- Long outer wall of a motion platform's base; it joins two drive legs. 80 a year, indoors.
- Datum: bottom middle of the outer face; u along, h up, mm.
- Floor below: M8 from beneath at u = 0, ±112, ±177, ±211, 16 behind the face, and 43 along each wing.
- Lids on top at h = 187: M8 at u = ±112, ±177, ±211, and 43 and 152 along each wing, all 16 behind the face.
- The centre lid turns down behind the wall within u = ±95, with M8 through the face at u = ±52, h = 169. It needs a rest beside that flange.
- Wings turn 40° inward at u = ±238. A leg takes M6 at (along, h) = (126, 21), (163, 41), (144, 93), (163, 145), (126, 165).
- Inner panels, M5: 3 x 2 at a pitch of 175 x 45, centred at h = 46; 2 x 2 on each wing at 90 x 85, centred at (70, 94).
- A 9 mm lead hole at (166, 163), left wing from outside.
- Load: 1.6 kN along the wall.

One folded sheet can be face, wings and flanges at once, so nothing is welded. I take 4 mm S235, laser-cut and folded. The face sees little stress: where the middle window and two panel screws cut it, about 86 mm of flat web remains, and 1,600 / (86 x 4) is under 5 N/mm². The bend at each wing is the weak place. The leg's screws lie 144 mm along the wing on average, so the load has a lever of 144 x sin 40° = 93 mm there, which makes 149 N m. Between its notches the bend is 167 mm long, and alone it would see 149,000 / (167 x 4² / 6), about 335 N/mm², where S235 yields at 235. So the floor and the lids, which are screwed down on both sides of each bend, have to carry the load past it, and the platform mustn't be loaded without them.

Flanges 30 mm deep run along top and bottom and hold M8 press nuts, because 4 mm is too thin for a good M8 thread and the lids must come off from above. The top flange stops at u = ±100, which leaves the gap for the centre lid's own flange. Beside the gap, a tab reaches 28 mm further in for the lid to rest on.

The wing holes are 7 mm for M6, so the wall can settle between two legs before it is tightened. Relief notches end each bend at the corners. Three triangular windows, 90 mm wide, open the face above the long panel's screws.

The part in CadQuery (millimetres):

```python
"""Side wall. A long wall with two wings.
The origin is the platform's centre, 436 behind the bottom middle of the outer face; x points out through the face, y along it and z up."""

from math import cos, radians, sin, tan
import cadquery as cq

SHEET, BEND = 4, 4
OUTER = SHEET + BEND
RELIEF, RELIEF_DEPTH = 4, 2
CLEAR = {3: 3.4, 4: 4.5, 5: 5.5, 6: 6.6, 8: 9, 10: 11, 12: 13.5}
PRESS_NUT = {6: (8.7, 0.9, 11, 4), 8: (10.5, 1.4, 12.7, 5.5)}  # self-clinching: hole, shank, body, height
WING_HOLE = 7  # M6, coarse
WALL_N = 436
WALL_HALF = 238
WALL_H = 187
WALL_FLANGE = 30
WING_TURN, WING_LENGTH, WING_DROP = 40, 175, 24
WING_TOP_FLANGE, WING_FOOT_FLANGE = 164, 110
LID_GAP = 100
LID_SEAT = (26, 28)  # tabs on the top flanges, which the centre lid rests on
RIM_INSET, RIM_SCREWS, WING_SCREWS = 16, (112, 177, 211), (43, 152)
WINDOW_PITCH, WINDOW_W, WINDOW_LOW, WINDOW_HIGH = 140, 90, 81, 159
CHEEK_SCREWS = ((126, 21), (163, 41), (144, 93), (163, 145), (126, 165))
LID_SCREW_U, LID_SCREW_H = 52, 169
LONG_PANEL_H, LONG_PANEL_GRID = 46, (175, 45, 3, 2)
WING_PANEL_S, WING_PANEL_H, WING_PANEL_GRID = 70, 94, (90, 85, 2, 2)
GROMMET_S, GROMMET_H, GROMMET_D = 166, 163, 9


def on_wing(s, inset):
    """In plan: s along the wall's wing from its corner, and inset behind its face."""
    c, sn = cos(radians(WING_TURN)), sin(radians(WING_TURN))
    return WALL_N - inset * c - s * sn, -WALL_HALF + inset * sn - s * c


def setback(angle, radius=OUTER):
    """From a bend's sharp corner to where its radius begins."""
    return radius * tan(radians(angle / 2))


def drill(plane, points, d, depth=SHEET):
    """Round holes, from a plane along its normal."""
    return cq.Workplane(plane).pushPoints(points).circle(d / 2).extrude(depth)


def panel(plane, corners):
    """An outline on a plane, extruded along its normal."""
    return cq.Workplane(plane).polyline(corners).close().extrude(SHEET)


def fold(plane, start, end, angle):
    """A bend in the sheet on plane, at the edge that has the sheet on its left. Returns the bend, and the plane, folded with it."""
    a, b = plane.toWorldCoords(start), plane.toWorldCoords(end)
    section = cq.Plane(a, b - a, (b - a).cross(plane.zDir))
    bend = (
        cq.Workplane(section)
        .rect((b - a).Length, SHEET, centered=False)
        .revolve(angle, (0, OUTER), (-1, OUTER))
    )
    pivot, axis = cq.Vector(*start, OUTER), cq.Vector(*start) - cq.Vector(*end)
    turn = cq.Location(pivot, axis, angle) * cq.Location(pivot * -1)
    return bend, cq.Plane(plane.location * turn)


RIM_POINTS = [(WALL_N - RIM_INSET, -u) for u in RIM_SCREWS] + [on_wing(WING_SCREWS[0], RIM_INSET)]
LID_POINTS = RIM_POINTS + [on_wing(WING_SCREWS[1], RIM_INSET)]
MID_POINT = (WALL_N - RIM_INSET, 0)

# The outside of the wall: its x runs to the left as seen from outside, its y up, its normal inward.
face = cq.Plane((WALL_N, 0, 0), (0, -1, 0), (-1, 0, 0))
floor, top = cq.Plane.XY(), cq.Plane.XY((0, 0, WALL_H))
low, high = OUTER, WALL_H - OUTER
corner = WALL_HALF - setback(WING_TURN)
left, right, lip = corner - RELIEF, corner + RELIEF, WALL_FLANGE - OUTER
shift, mitre = corner - setback(WING_TURN), 5
foot_end, top_end, end = shift + WING_FOOT_FLANGE, shift + WING_TOP_FLANGE, shift + WING_LENGTH
notch_low, notch_high = low + RELIEF_DEPTH, high - RELIEF_DEPTH
seat_side, seat_end = LID_GAP + LID_SEAT[0], high + lip + LID_SEAT[1]

foot_bend, foot = fold(face, (0, low), (left, low), 90)
lid_bend, lid = fold(face, (left, high), (LID_GAP, high), 90)
wing_bend, wing = fold(face, (corner, notch_low), (corner, notch_high), WING_TURN)
wing_foot_bend, wing_foot = fold(wing, (right, low), (foot_end, low), 90)
wing_top_bend, wing_top = fold(wing, (top_end, high), (right, high), 90)

lid_flange = (
    panel(lid, [(LID_GAP, high), (left, high), (left - mitre, high + lip), (seat_side, high + lip),
                (seat_side, seat_end), (LID_GAP, seat_end)])
    .edges("|Z")
    .edges(cq.selectors.NearestToPointSelector((WALL_N - WALL_FLANGE, -seat_side, WALL_H - SHEET / 2)))
    .fillet(3)
    .edges("|Z").edges("<X").fillet(4)
)

half = (
    panel(face, [(0, low), (left, low), (left, notch_low), (corner, notch_low), (corner, notch_high), (left, notch_high), (left, high), (LID_GAP, high),
                 (LID_GAP, notch_high), (LID_GAP - RELIEF, notch_high), (LID_GAP - RELIEF, WALL_H - SHEET), (0, WALL_H - SHEET)])
    .union(foot_bend)
    .union(panel(foot, [(0, low), (0, low - lip), (left - mitre, low - lip), (left, low)]))
    .union(lid_bend)
    .union(lid_flange)
    .union(wing_bend)
    .union(panel(wing, [(corner, notch_low), (right, notch_low), (right, low), (foot_end, low), (foot_end, notch_low), (foot_end + RELIEF, notch_low),
                        (foot_end + RELIEF, low - RELIEF), (end - 16, -WING_DROP), (end, -WING_DROP), (end, notch_high), (top_end, notch_high), (top_end, high),
                        (right, high), (right, notch_high), (corner, notch_high)]))
    .union(wing_foot_bend)
    .union(panel(wing_foot, [(right, low), (right + mitre, low - lip), (foot_end, low - lip), (foot_end, low)]))
    .union(wing_top_bend)
    .union(panel(wing_top, [(right, high), (top_end, high), (top_end, high + lip), (right + mitre, high + lip)]))
    .cut(drill(wing, [(shift + s, h) for s, h in CHEEK_SCREWS], WING_HOLE))
    .cut(cq.Workplane(wing).center(shift + WING_PANEL_S, WING_PANEL_H).rarray(*WING_PANEL_GRID).circle(CLEAR[5] / 2).extrude(SHEET))
    .cut(drill(floor, RIM_POINTS, PRESS_NUT[8][0]))
    .cut(drill(top, LID_POINTS, PRESS_NUT[8][0], -SHEET))
)
wall = half.union(half.mirror("XZ"))

for x, base, apex in ((-WINDOW_PITCH, WINDOW_LOW, WINDOW_HIGH), (0, WINDOW_HIGH - 4, WINDOW_LOW - 4), (WINDOW_PITCH, WINDOW_LOW, WINDOW_HIGH)):
    window = panel(face, [(x - WINDOW_W / 2, base), (x + WINDOW_W / 2, base), (x, apex)])
    wall = wall.cut(window.edges("|X").fillet(3))

result = (
    wall
    .cut(drill(floor, [MID_POINT], PRESS_NUT[8][0]))
    .cut(drill(face, [(-LID_SCREW_U, LID_SCREW_H), (LID_SCREW_U, LID_SCREW_H)], CLEAR[8]))
    .cut(drill(wing, [(shift + GROMMET_S, GROMMET_H)], GROMMET_D))
    .cut(cq.Workplane(face).center(0, LONG_PANEL_H).rarray(*LONG_PANEL_GRID).circle(CLEAR[5] / 2).extrude(SHEET))
)
```
